Design the former that carries the heating wire of a 400 W resistor. A steel cup with a 15.92 mm inside diameter and a 0.8 mm inside corner radius is pressed on each end, and the cups' floors must seat 183 mm apart; the wire lies on the bare length between them. A 1.1 mm conductor runs along the axis, at up to 800 V from the wire, and wet cement must flow in round it through three 3 mm holes in one cup, centred 3 mm from the axis. The wire runs at 400 to 560 °C, with short peaks above that. 20,000 a year are needed.

The former has to insulate at over 500 °C, stay straight and cost little. Steatite does this, and a plain tube can be extruded by the metre, cut and chamfered green, then fired.

- **Outside:** 16 mm, so each cup sits 0.08 mm tight. Fired ceramic isn't accurate enough for that, so the tube goes through a centreless grinder, which is why it has one diameter and no shoulders.
- **Ends:** a 0.7 mm chamfer leads the cups on and clears their inside corner radius to within about 0.01 mm, so the floors all but touch the end faces, 183 mm apart.
- **Bore:** 10 mm. The filling holes reach 4.5 mm from the axis, so all three open fully into it. The conductor gets 4.45 mm of cement all round, and 3 mm of ceramic remains as the wall.

CAD program (CadQuery, mm):

```python
"""Core."""

import cadquery as cq

CORE_D, CORE_BORE, CORE_L, CORE_CHAMFER = 16, 10, 183, 0.7

result = (
    cq.Workplane("XY")
    .circle(CORE_D / 2)
    .extrude(CORE_L / 2, both=True)
    .faces("<Z or >Z")
    .edges()
    .chamfer(CORE_CHAMFER)
    .cut(cq.Workplane("XY").circle(CORE_BORE / 2).extrude(CORE_L, both=True))
)
```
